- Datum: the middle of the battery's underside.
- Job: holds a 7.5 kg battery down in a floor robot and stops it sliding endways. A tray already holds its long sides.
- Battery: 330 mm long, 90 mm wide, 132 mm high. Two carrying handles, 20 mm wide, lie on top, centred 30 mm to each side of the middle.
- Fixing points: a seat level with the underside at each end, 182 mm from the middle, with an M6 thread 2 mm below it.
- Room: it goes in from above through a slot 36 mm wide that reaches 194 mm each way. A cover lies 17 mm above the battery.
- Load: up to 3 m/s² endways in turns, about 23 N.
- It comes off at each battery change. 100 a year.

With only 23 N to hold, stiffness and easy removal decide. A strip of 2 mm steel, 30 mm wide, bends four times into a bridge with two feet. It passes between the handles with 5 mm to spare on each side and through the slot with 3 mm.

The legs stand 1 mm clear of the battery's ends, so they stop it endways yet slide over it. The top runs 4 mm above the battery. A 6 mm foam strip stuck under it is squeezed by a third, which takes up the pack's height tolerance and stops rattling. Each foot has one 6.6 mm hole, so two M6 screws free the battery. Laser cutting and bending need no special tool; zinc plating guards the steel.

The model, in OpenSCAD:

```openscad
// Battery strap.

$fn = 96;

SHEET = 2;
SHEET_R = 2;
BATTERY = [330, 90, 132];
STRAP_W = 30;
STRAP_FOOT = 192;
STRAP_SCREW = 182;
PAD_T = 4;
BATTERY_PLAY = 1;
eps = 0.01;

function unit(v) = v / norm(v);
function left(v) = [-v[1], v[0]];

// Arc round the bend at p, a distance d to the left of the middle line.
function bend(before, p, after, radius, d) =
    let (
        a = unit(p - before),
        b = unit(after - p),
        heading = atan2(a[1], a[0]),
        turn = atan2(cross(a, b), a * b),
        s = sign(turn),
        centre = p + unit(b - a) * radius / cos(turn / 2),
        steps = ceil($fn * abs(turn) / 360)
    )
    [for (i = [0 : steps])
        let (h = heading + turn * i / steps)
        centre + (d - s * radius) * [-sin(h), cos(h)]];

// One face of the sheet, a distance d to the left of the middle line.
function side(line, radius, d) =
    let (n = len(line) - 1)
    concat(
        [line[0] + d * left(unit(line[1] - line[0]))],
        [for (i = [1 : n - 1])
            each bend(line[i - 1], line[i], line[i + 1], radius, d)],
        [line[n] + d * left(unit(line[n] - line[n - 1]))]
    );

function reversed(points) = [for (i = [len(points) - 1 : -1 : 0]) points[i]];

// Sheet from x0 to x1, bent along the (y, z) points of its middle.
module folded(line, thickness, radius, x0, x1) {
    middle_r = radius + thickness / 2;
    translate([x0, 0, 0])
        rotate([90, 0, 90])
            linear_extrude(x1 - x0)
                polygon(concat(
                    side(line, middle_r, -thickness / 2),
                    reversed(side(line, middle_r, thickness / 2))
                ));
}

function strap_line() =
    let (
        y = BATTERY[0] / 2 + BATTERY_PLAY + SHEET / 2,
        low = SHEET / 2,
        high = BATTERY[2] + PAD_T + SHEET / 2
    )
    [[-STRAP_FOOT, low], [-y, low], [-y, high], [y, high], [y, low], [STRAP_FOOT, low]];

difference() {
    folded(strap_line(), SHEET, SHEET_R, -STRAP_W / 2, STRAP_W / 2);
    for (y = [STRAP_SCREW, -STRAP_SCREW])
        translate([0, y, -eps])
            cylinder(r = 6.6 / 2, h = SHEET + 2 * eps);
}
```
